Origin at the crossing of a robot's ankle axes; y forward, z up.
- The part passes the ankle servo's sideways torque into the foot and shields the servo from behind.
- Horn: face at y -72, 28 mm across, 9.95 mm pilot, eight M2.5 holes on a 22 mm circle.
- Foot plate: top at z -26.5, 85 mm wide, ending at y -76. Its M3 holes are at x ±18, y -63, with the screws coming up from below.
- A pad, 38 x 88 mm, sticks on behind, centred at z 19. The part should back its lower and middle part.
- The servo can hold 6.3 N m about y.
- Falls on carpet, dry halls.
- Twelve are needed a year.

Torque comes in on an upright face and leaves through a level one, so this is an angle bent once from 2 mm sheet. 5052 bends at a 2 mm inner radius without cracking. The horn's pilot hole is reamed after bending, from the flange, so that the bend's error doesn't shift the ankle's axis. Reaming can't mend a wrong angle, which would tilt the foot, so the bend is first set to a square.

The 6.3 N m becomes a pull on one screw and a push at the other: 6300 / 36 = 175 N. The screws stand 9 mm from the upright. If half of the 76 mm flange works with each, bending is 175 x 9 / 25 = 63 MPa, a third of yield. The flange is 18 mm deep and takes clinch nuts in 4.2 mm holes, because a nut couldn't be held with a spanner under the servo.

Above the flange the upright narrows from 76 to 36 mm and runs on to z 38 as guard and backing for the pad. It has a 22 x 14 mm window above the horn.

The part in build123d (millimetres):

```python
"""Heel bracket."""

from collections import namedtuple
from functools import cache
from build123d import *

ANKLE_Z = 35
M2_CLEAR = 2.2
M25_CLEAR = 2.7
CLINCH_HOLE = 4.2                           # self-clinching nuts and standoffs, M2.5 and M3
SHEET = 2
THICK = 3
WINDOW_CORNER = 4
Servo = namedtuple("Servo", "size model width length depth nose edge lug_x lug_rows horn horn_circle horn_thread grams holding stall amps speed")
LARGE = Servo("Large", "Dynamixel RX-64", 40.2, 61.1, 41, 13, 1.4, 17, (8, 30), 28, 22, 2.5, 125, 6.3, 4.2, 2.1, 310)
HORN_STAND = 4.5
PILOT = 10
SEAT = PILOT - 0.01                         # reamed: the horn's pilot slips in
CASE_FACE = LARGE.depth / 2
HORN_FACE = CASE_FACE + HORN_STAND
ROLL_Y = -47                                # middle of the ankle servo
ROLL_HORN = ROLL_Y - HORN_FACE
PAD_CORNER = 6
TONGUE = 36
HEEL_TONGUE = 38
SOLE_THICK = 5
SENSOR_THICK = 0.5
FOOT_Z = SOLE_THICK + SENSOR_THICK
FOOT_TOP = FOOT_Z + THICK
BRACKET_FOOT, BRACKET_BOLT = 18, 9          # flange length and its bolts from the upright
HEEL_BASE, HEEL_BOLTS = 76, 36
Z = Vector(0, 0, 1)


def polar(circle, count, start=45):
    return [(at.position.X, at.position.Y) for at in PolarLocations(circle / 2, count, start).local_locations]


def horn_bolts(servo):
    return polar(servo.horn_circle, 8)


def moved(points, x=0, y=0):
    return [(u + x, v + y) for u, v in points]


def holes(points, d):
    """Round holes in the open sketch."""
    with Locations(*points):
        Circle(d / 2, mode=Mode.SUBTRACT)


def windows(points, wide, high, corner=WINDOW_CORNER):
    """Rounded windows in the open sketch."""
    with Locations(*points):
        RectangleRounded(wide, high, corner, mode=Mode.SUBTRACT)


def horn_holes(servo, x=0, y=0):
    """Pilot and bolt holes of a horn in the open sketch."""
    holes([(x, y)], SEAT)
    holes(moved(horn_bolts(servo), x, y), M25_CLEAR if servo is LARGE else M2_CLEAR)


def rounded(*corners):
    """A face through corners (x, y) or (x, y, radius)."""
    with BuildSketch() as sketch:
        Polygon(*(c[:2] for c in corners), align=None)
        for x, y, radius in (c for c in corners if len(c) == 3):
            fillet(sketch.vertices().sort_by_distance((x, y, 0))[0], radius)
    face = sketch.face()
    return face if face.normal_at().Z > 0 else -face


def symmetric(*right):
    """A face that is symmetric about y, from the corners of its right half."""
    return rounded(*right, *((-c[0], *c[1:]) for c in reversed(right) if c[0]))


def folded(t, *middle):
    """The section of a sheet along its middle line, each bend with an inner radius of one thickness."""
    points = [Vector(p) for p in middle]
    lefts = [Z.cross(b - a).normalized() for a, b in zip(points, points[1:])]
    sides = {1: [], -1: []}
    for point, before, after in zip(points, lefts[:1] + lefts, lefts + lefts[-1:]):
        turn = before.cross(after).Z
        for side, corners in sides.items():
            at = point + (before + after) * (side * t / 2 / (1 + before.dot(after)))
            corners.append((at.X, at.Y, t if turn * side > 0 else 2 * t) if abs(turn) > 1e-6 else (at.X, at.Y))
    return rounded(*sides[1], *reversed(sides[-1]))


def bracket_foot(upright, inward, base, bolts):
    """Adds the flange of a foot bracket to the open part, and gives the height at which its upright begins."""
    floor = FOOT_TOP - ANKLE_Z
    inner, stub = upright + inward * SHEET / 2, floor + 8
    extrude(Plane.YZ * folded(SHEET, (upright, stub), (upright, floor + SHEET / 2), (inner + inward * BRACKET_FOOT, floor + SHEET / 2)), base / 2, both=True)
    fillet(edges().filter_by(Axis.Z).group_by(Axis.Y)[-1 if inward > 0 else 0], 4)
    with Locations(*[(s * bolts / 2, inner + inward * BRACKET_BOLT, floor + SHEET) for s in (1, -1)]):
        Hole(CLINCH_HOLE / 2, SHEET)
    return stub


@cache
def make_heel_bracket():
    """Joins the foot to the ankle's roll horn, and runs on upward as a guard."""
    with BuildPart() as bracket:
        stub = bracket_foot(ROLL_HORN - SHEET / 2, 1, HEEL_BASE, HEEL_BOLTS)
        with BuildSketch(Plane.XZ.offset(-ROLL_HORN)):
            add(symmetric((HEEL_BASE / 2, stub), (TONGUE / 2, HEEL_TONGUE, PAD_CORNER)))
            horn_holes(LARGE)
            windows([(0, HEEL_TONGUE - 14)], 22, 14)
        extrude(amount=SHEET)
    return bracket.part


result = make_heel_bracket()
```
